This part is the back and whole face of a crab-shaped desk toy, and also its button: a finger pushes it 0.9 mm down. Heights are from the table, the centre is x = y = 0, the face looks toward −y.

- Base below: edge at z 8.3, falling 3.5° rearward, about 53 × 44 outside and 50 × 41 inside. Its front is open for a chin, 38.2 wide, forward of y −11.4 and down to z 2.2.
- Circuit board, 42.8 × 27.9 (y −14.9 to 13): top face z 9.5, M2 screws at (±19, 3) reaching 2.8 above it, 2.3 mm holes at (±19, −1.2).
- Guide screws at (±16.5, −7) and (0, 16.3): 3 mm shoulder at z 10.3, M2 stud 3.3 above.
- Two 5 mm LEDs on the board: lens tips at (±6.3, −23.2, 12.4), looking 12° up. The board swings in 15° about them.
- A hand leans on the crown with 100 N; stops under the board answer at (0, −11.8) and (±15, 9.5).

Indoor use, total height under 25, no joint across the face. We need 100 a year.

A face without a joint, plus sockets that widen inward, would need a costly mould; for 100 a year I print it in PLA filament, dome up, on supports.

The lower edge lies at z 9.5, 1.2 mm above the base, so the stroke doesn't close the gap. The chin goes lower, to z 3.5, and takes the mouth with it. A skirt 1.6 mm deep hangs inside the base behind the chin.

The crown is 1.6 mm thick. Bosses and a front rib run from the board up into the dome above the three stops, so the 100 N doesn't have to bend the board across open space.

An M2 thread is too fine to print, so the five screw holes are 3 mm wide for brass inserts. The guide holes start with a 0.8 mm funnel that leads in the stud. Two 2 mm pegs locate the board.

Each eye has a 5.3 mm throat, only 0.3 mm long, and a flare behind it that lets the LED swing.

CAD program (CadQuery, mm):

```python
"""Shell."""

import math
import cadquery as cq

RIM_TILT = 3.5
RIM_Z = 10.4
HEIGHT = 20.3
SKIN = [
    (0, 18, -12.5, 14, 2.5, -0.1, 0),  # belly
    (1.6, 21.2, -15.8, 17.6, 2.5, -0.1, 0.5),
    (4.2, 24.2, -19, 20.6, 2.5, -0.1, 1.5),
    (7.2, 26, -20.7, 22.4, 2.5, -0.1, 2.8),
    (9.2, 26.6, -21.3, 23.1, 2.5, -0.1, RIM_TILT),
    (RIM_Z, 26.3, -21.5, 23.4, 2.5, -0.1, RIM_TILT),
    (11.7, 24.9, -20.7, 23.2, 2.5, -0.15, 3.2),
    (14.2, 22.2, -18.5, 22, 2.3, -0.2, 2),
    (17, 18.8, -14.9, 19.2, 2.1, -0.2, 0.5),
    (19.2, 14.4, -10.4, 12.4, 2, -0.15, 0),
    (HEIGHT, 8.7, -6, 3.5, 2, -0.05, 0),
]
WALL = 1.6
SHELL_ROOM = [
    (2, 20.4, -14.6, 17, 2.5, -0.1, 0),
    (4.2, 22, -17, 18.6, 2.5, -0.1, 1.5),
    (7, 22.4, -18.5, 19, 2.5, -0.1, 2.8),
    (RIM_Z, 22.4, -19, 19, 2.5, -0.1, RIM_TILT),
    (13, 21, -17.2, 19.6, 2.4, -0.15, 2.3),
    (15.7, 17.8, -13.9, 17.8, 2.1, -0.2, 0.5),
    (17.7, 13.8, -9.8, 11.2, 2, -0.15, 0),
    (HEIGHT - WALL, 8.4, -5.7, 3.2, 2, -0.05, 0),
]
SEAM_Z = 9.5  # the shell's underside, at y = 0
PLAY = 0.3  # of a bought part in its printed seat
CHIN_W, CHIN_Z, CHIN_Y = 37, 3.5, -12  # width, lower edge, and where it ends toward the rear
SKIRT = (23.8, -19.5, 20.3, 2.5, -0.1)  # outline, as in SKIN
SKIRT_DEPTH = 1.6
EYE_X, EYE_Y, EYE_Z = 6.3, -21.7, 12.1  # the middle of the socket's lip
EYE_TILT = 12  # the eyes look a little upward
EYE_BALL_D, EYE_BALL_L = 8.4, 9  # the swelling round each lens
EYE_MOUTH_D, EYE_CUP = 6.6, 0.7  # the cup in front of the hole
EYE_FLARE, EYE_FLARE_L = 1, 6  # behind the lens's ball the hole widens to the sides and downward, so that the board can swing in
MOUTH_W, MOUTH_Z, MOUTH_FLOOR = 6.6, 7, -19.5  # between its corners, their height, y of the groove's floor
MOUTH_LIPS = (0.2, 0.8)  # how far upper and lower lip sag
TEETH = [(31, 1, 17), (40, 1.2, 15), (48, 1.1, 13), (55, 1, 10), (62, 0.8, 6), (69, 0.8, 3),
         (76, 0.8, 0), (84, 0.8, 0), (92, 0.8, 0), (100, 0.7, 0), (108, 0.5, 0)]
NOSE = (0, 0.6, 5)
TOOTH_L, TOOTH_R, TOOTH_TIP_R, TOOTH_ANGLE, TOOTH_WIDE = 6.5, 2, 0.4, 30, 1.6  # an ogive with a round tip; its width over its height
RIDGE_D, RIDGE_H, RIDGE_Y = 1.4, 0.2, 19  # the bead that runs back from the crown, and where it ends
LED_D = 5
LED_PROUD = 1.5  # its tip before the socket's lip
EYE_HOLE_D = LED_D + PLAY
INSERT_D, INSERT_L = 3, 3  # heat-set, M2
LEAD_IN, EDGE = 0.3, 0.2
BOARD_TOP = 9.5
LEDGE_X, BOSS_D, BOSS_HOLE_DEPTH, BROW_RIB_W = 16, 6, INSERT_L + 1, 4.6
FIXING_X, FIXING_Y, PEG_Y, PEG_D, PEG_L = 19, 3, -1.2, 2, 1
FIXINGS = [(-FIXING_X, FIXING_Y), (FIXING_X, FIXING_Y)]
PEGS = [(-FIXING_X, PEG_Y), (FIXING_X, PEG_Y)]
GUIDE_X, GUIDE_FRONT_Y, GUIDE_REAR_Y = 16.5, -7, 16.3
GUIDES = [(-GUIDE_X, GUIDE_FRONT_Y), (GUIDE_X, GUIDE_FRONT_Y), (0, GUIDE_REAR_Y)]
FUNNEL = 0.8  # leads the screw's tip to its insert
SWITCH_REAR_Y, SWITCH_FRONT_Y = 9.5, -11.8
FAR = 100  # past the whole crab
SIDES = (-1, 1)


def between(rows, place):
    """The row at any place from 0 (the first) to len(rows) - 1, on natural cubic splines through all of them."""
    k = min(int(place), len(rows) - 2)
    t, row = place - k, []
    for column in zip(*rows):
        bend = [0] * len(column)
        for _ in range(20):
            for i in range(1, len(column) - 1):
                bend[i] = (6 * (column[i - 1] - 2 * column[i] + column[i + 1]) - bend[i - 1] - bend[i + 1]) / 4
        row.append((1 - t) * column[k] + t * column[k + 1] - t * (1 - t) * ((2 - t) * bend[k] + (1 + t) * bend[k + 1]) / 6)
    return row


def place_of(rows, value, column=0):
    """The place at which a column, rising or falling, has that value."""
    low, high = 0, len(rows) - 1
    rising = rows[-1][column] > rows[0][column]
    for _ in range(24):
        middle = (low + high) / 2
        low, high = (middle, high) if (between(rows, middle)[column] < value) == rising else (low, middle)
    return middle


def superellipse(angle, full):
    """A point of the unit superellipse; the angle runs anticlockwise from -y."""
    u, v = math.sin(math.radians(angle)), -math.cos(math.radians(angle))
    radius = (abs(u) ** full + abs(v) ** full) ** (-1 / full)
    return radius * u, radius * v


def oval_point(angle, half_width, front, rear, full, shift):
    u, v = superellipse(angle, full)
    return cq.Vector(half_width * u, (front + rear) / 2 + (rear - front) / 2 * (v + shift * (1 - v * v)), 0)


def closed_curve(points):
    return cq.Wire.assembleEdges([cq.Edge.makeSpline(points, periodic=True, parameters=list(range(len(points) + 1)))])


def oval(*sizes):
    return closed_curve([oval_point(angle, *sizes) for angle in range(-165, 195, 15)])


def tilted(z, tilt=RIM_TILT):
    return cq.Plane((0, 0, z), (1, 0, 0), (0, math.sin(math.radians(tilt)), math.cos(math.radians(tilt))))


def placed(shape, locations):
    """The shape at each of the locations."""
    return cq.Workplane().newObject([shape.moved(location) for location in locations])


def make_body(rows):
    """The skin, or a room in it, lofted through level and tilted ovals."""
    sections = []
    for step in range(3 * len(rows) - 2):
        z, *sizes, tilt = between(rows, step / 3)
        sections.append(oval(*sizes).moved(cq.Location(tilted(z, tilt))))
    return cq.Workplane(obj=cq.Solid.makeLoft(sections))


def make_tooth():
    """Lies along -z, with its rounded tip at the origin."""
    middle, shoulder = [
        (TOOTH_TIP_R * math.cos(math.radians(angle)), TOOTH_TIP_R * (math.sin(math.radians(angle)) - 1))
        for angle in ((90 + TOOTH_ANGLE) / 2, TOOTH_ANGLE)
    ]
    tooth = (
        cq.Workplane("XZ")
        .moveTo(0, 0)
        .threePointArc(middle, shoulder)
        .tangentArcPoint((TOOTH_R, -TOOTH_L), relative=False)
        .lineTo(0, -TOOTH_L)
        .close()
        .revolve(360, (0, 0, 0), (0, 1, 0))
    )
    return tooth.val().transformGeometry(cq.Matrix([[TOOTH_WIDE, 0, 0, 0], [0, 1, 0, 0], [0, 0, 1, 0]]))


def tooth_place(angle, proud, dip):
    """On the rim at that angle, pointing outward and a little down."""
    _, *sizes, _ = between(SKIN, place_of(SKIN, RIM_Z))
    along = (oval_point(angle + 1, *sizes) - oval_point(angle - 1, *sizes)).normalized()
    way = along.cross(cq.Vector(0, 0, 1)) - cq.Vector(0, 0, math.tan(math.radians(dip)))
    tip = tilted(RIM_Z).toWorldCoords(oval_point(angle, *sizes)) + way * proud
    return cq.Location(cq.Plane(tip, along, way))


def eye_place(x):
    """The lip of an eye's socket, with z along its gaze."""
    gaze = (0, -math.cos(math.radians(EYE_TILT)), math.sin(math.radians(EYE_TILT)))
    return cq.Location(cq.Plane((x, EYE_Y, EYE_Z), (1, 0, 0), gaze))


def make_eyeball():
    """The swelling round an eye, about the z axis, with the socket's lip at z = 0."""
    lip, back = EYE_MOUTH_D / 2, EYE_BALL_L / 2
    return (
        cq.Workplane("XZ")
        .bezier([(lip, 0), (lip + EYE_CUP, 0), (EYE_BALL_D / 2, -back / 2), (EYE_BALL_D / 2, -back)])
        .lineTo(lip, -EYE_BALL_L)
        .lineTo(0, -EYE_BALL_L)
        .lineTo(0, 0)
        .close()
        .revolve(360, (0, 0, 0), (0, 1, 0))
        .val()
    )


def make_ridge():
    """A bead sunk into the dome along its middle line, from the crown to the rear."""
    rim, crown = round(place_of(SKIN, RIM_Z)), len(SKIN) - 1
    end = rim + place_of(SKIN[rim:], RIDGE_Y, column=3)
    rows = [between(SKIN, crown + (end - crown) * k / 6) for k in range(7)]
    path = cq.Edge.makeSpline(
        [tilted(z, tilt).toWorldCoords((0, rear, RIDGE_H - RIDGE_D / 2)) for z, _, _, rear, _, _, tilt in rows]
    )
    start = cq.Plane(path.startPoint(), (1, 0, 0), path.tangentAt(0))
    return cq.Workplane(start).circle(RIDGE_D / 2).sweep(cq.Wire.assembleEdges([path]))


def make_eye_socket():
    """The way through an eyeball: a cup, a throat that centres the lens's ball, and a flare behind it."""
    throat, ball = EYE_HOLE_D / 2, LED_D / 2 - LED_PROUD
    sections = [
        cq.Wire.makeCircle(radius, cq.Vector(0, -drop, -depth), cq.Vector(0, 0, 1))
        for depth, drop, radius in (
            (0, 0, EYE_MOUTH_D / 2 - EDGE),
            (EYE_CUP, 0, throat),
            (ball, 0, throat),
            (ball + EYE_FLARE_L, EYE_FLARE - EDGE, throat + EYE_FLARE),
        )
    ]
    return cq.Solid.makeLoft(sections, True)


def make_skirt():
    """Hangs straight down from the seam, and leaves out the chin."""
    outline = oval(*SKIRT).moved(cq.Location(tilted(SEAM_Z)))
    skirt = cq.Workplane(obj=cq.Solid.extrudeLinear(outline, [], cq.Vector(0, 0, -SKIRT_DEPTH)))
    front = tilted(SEAM_Z).toWorldCoords((0, CHIN_Y + WALL, 0))
    return skirt.intersect(cq.Workplane(origin=front.toTuple()).box(FAR, FAR, FAR, centered=(True, False, True)))


def make_shell():
    """The dome with the whole face, a skirt that hangs into the bottom, ledges for the board, and a boss over each guide and switch."""
    eyes = [eye_place(side * EYE_X) for side in SIDES]
    board = cq.Workplane(origin=(0, 0, BOARD_TOP))
    brow_rib = (
        board.pushPoints([(0, SWITCH_FRONT_Y - BROW_RIB_W / 2)])
        .slot2D(2 * BROW_RIB_W, BROW_RIB_W, 90)
        .extrude(WALL)
    )
    bosses = (  # each runs into its wall
        board.pushPoints([(side * (GUIDE_X + BOSS_D), y) for y in (GUIDE_FRONT_Y, SWITCH_REAR_Y) for side in SIDES])
        .slot2D(3 * BOSS_D, BOSS_D)
        .extrude(HEIGHT)
        .pushPoints([(side * (LEDGE_X + BOSS_D), (GUIDE_FRONT_Y + SWITCH_REAR_Y) / 2) for side in SIDES])
        .rect(2 * BOSS_D, SWITCH_REAR_Y - GUIDE_FRONT_Y)
        .extrude(HEIGHT)
        .pushPoints([(0, GUIDE_REAR_Y + BOSS_D)])
        .slot2D(3 * BOSS_D, BOSS_D, 90)
        .extrude(HEIGHT)
        .pushPoints([(0, SWITCH_FRONT_Y - BOSS_D)])
        .slot2D(2 * BOSS_D + BROW_RIB_W, BROW_RIB_W, 90)
        .extrude(HEIGHT)
    )
    chin = cq.Workplane(origin=(0, CHIN_Y - FAR / 2, CHIN_Z)).box(CHIN_W, FAR, FAR, centered=(True, True, False))
    below = cq.Workplane(tilted(SEAM_Z)).rect(FAR, FAR).extrude(-FAR).cut(chin).cut(brow_rib)  # all that lies under the seam
    room = make_body(SHELL_ROOM).cut(bosses)

    teeth = [tooth_place(*NOSE)] + [tooth_place(side * angle, proud, dip) for angle, proud, dip in TEETH for side in SIDES]
    upper, lower = MOUTH_LIPS
    mouth = (
        cq.Workplane("XZ", origin=(0, MOUTH_FLOOR, 0))
        .moveTo(-MOUTH_W / 2, MOUTH_Z)
        .threePointArc((0, MOUTH_Z - upper), (MOUTH_W / 2, MOUTH_Z))
        .threePointArc((0, MOUTH_Z - lower), (-MOUTH_W / 2, MOUTH_Z))
        .close()
        .extrude(WALL)
    )
    shell = (
        make_body(SKIN)
        .union(placed(make_tooth(), teeth))
        .union(placed(make_eyeball(), eyes))
        .union(make_ridge())
        .cut(below)
        .union(make_skirt())
        .cut(room)
        .cut(placed(make_eye_socket(), eyes))
        .cut(mouth)
    )
    for places, lead_in, depth in ((FIXINGS, LEAD_IN, BOSS_HOLE_DEPTH), (GUIDES, FUNNEL, FUNNEL + BOSS_HOLE_DEPTH)):
        locations = [cq.Location((x, y, BOARD_TOP)) for x, y in places]
        shell = (
            shell.cut(placed(cq.Solid.makeCylinder(INSERT_D / 2, depth), locations))
            .cut(placed(cq.Solid.makeCone(INSERT_D / 2 + lead_in, INSERT_D / 2, lead_in), locations))
        )
    pegs = board.pushPoints(PEGS).circle(PEG_D / 2).extrude(-PEG_L).faces("<Z").chamfer(LEAD_IN)
    return shell.union(pegs)


result = make_shell()
```
